Steel balls of 9.525 mm leave a lifting wheel through a port and roll down a curved wooden rail. A guard on the rail's outer edge must stop them from running off the bend.

- The rail is 4.8 mm wide and falls 6° away from the port. From the port, its outer edge runs 2.2 mm straight, turns 58° on a 20 mm radius, runs 5.3 mm straight and turns back 25° on a 45 mm radius.
- The ball rolls between the rail's inner edge and a second strip, 5.5 mm away at the port. There the ball's centre runs 7.5 mm in from the rail's outer edge and 3.9 mm above the rail's top face. The second strip falls less steeply than the rail, so on the 5.3 mm straight the centre runs about 6.9 mm in and 4.3 mm up.
- The rail's end lies 2.8 mm inside the upright plate that has the port. The guard must stay in front of that plate.
- The load is a rolling ball of 3.55 g, indoors.
- 3,000 a year.

A rolling ball of 3.55 g asks little strength, so the guard is a strip laser-cut from 3 mm MDF and glued on top of the rail. Its outer edge repeats the rail's, so the two can be lined up by eye.

The width is set by the ball. At the strip's top, 3 mm up, the ball's side is 7.5 − 4.7 = 2.8 mm in from the edge at the port, and 6.9 − 4.6 = 2.3 mm on the 5.3 mm straight. A 2 mm strip leaves about 0.8 mm free at the port and 0.3 mm on the straight; a 3 mm strip would touch the ball.

At the port end the strip is 2.6 mm shorter than the rail. With the rail 2.8 mm inside the plate and tilted 6°, the strip's lower edge then ends about 0.1 mm in front of the plate. At the far end it narrows over the last 5° to a tip of 0.5 mm.

The model, in FreeCAD:

```python
"""Top fence."""

import math

import FreeCAD as App
import Part
from FreeCAD import Vector

T = 3
FENCE_W = 2
TOP_RAIL_LEAD, TOP_RAIL_R1, TOP_RAIL_TURN1 = 2.2, 20, 58
TOP_RAIL_STRAIGHT, TOP_RAIL_R2, TOP_RAIL_TURN2 = 5.3, 45, 25
TOP_RAIL_TIP = 0.5
width = FENCE_W
taper = 5
short = T - 0.4


def polar(radius, angle):
    a = math.radians(angle)
    return Vector(radius * math.cos(a), radius * math.sin(a), 0)


def arc(center, radius, start, end):
    points = [center + polar(radius, a) for a in (start, (start + end) / 2, end)]
    return Part.Arc(*points).toShape(), points[0], points[2]


# Both sides of the strip share the centres of the two bends
center1 = Vector(TOP_RAIL_R1, -TOP_RAIL_LEAD, 0)
center2 = (center1 + polar(TOP_RAIL_R1 + TOP_RAIL_R2, 180 + TOP_RAIL_TURN1)
           + polar(TOP_RAIL_STRAIGHT, TOP_RAIL_TURN1 - 90))

sides = []
starts = []
ends = []
for inset, turn in ((0, TOP_RAIL_TURN2), (width, TOP_RAIL_TURN2 - taper)):
    # The strip starts at y = -short, just inside the first bend
    r1 = TOP_RAIL_R1 - inset
    first = 180 + math.degrees(math.asin((short - TOP_RAIL_LEAD) / r1))
    bend, start, bend_end = arc(center1, r1, first, 180 + TOP_RAIL_TURN1)
    last, last_start, end = arc(center2, TOP_RAIL_R2 + inset,
                                TOP_RAIL_TURN1, TOP_RAIL_TURN1 - turn)
    straight = Part.LineSegment(bend_end, last_start).toShape()
    sides.append([bend, straight, last])
    starts.append(start)
    ends.append(end)

tip_end = ends[0] + polar(TOP_RAIL_TIP, TOP_RAIL_TURN1 - TOP_RAIL_TURN2)
tip = Part.LineSegment(ends[0], tip_end).toShape()

# Arc tangent to the inner side, down to the tip
normal = polar(-1, TOP_RAIL_TURN1 - TOP_RAIL_TURN2 + taper)
chord = tip_end - ends[1]
radius = chord.dot(chord) / (2 * chord.dot(normal))
center = ends[1] + normal * radius
to_middle = (ends[1] + tip_end) * 0.5 - center
middle = center + to_middle * (radius / to_middle.Length)
nose = Part.Arc(tip_end, middle, ends[1]).toShape()

top = Part.LineSegment(starts[1], starts[0]).toShape()

profile = Part.Wire(sides[0] + [tip, nose] + sides[1][::-1] + [top])
strip = Part.Face(profile).extrude(Vector(0, 0, T))

result = strip
Part.show(result)
```
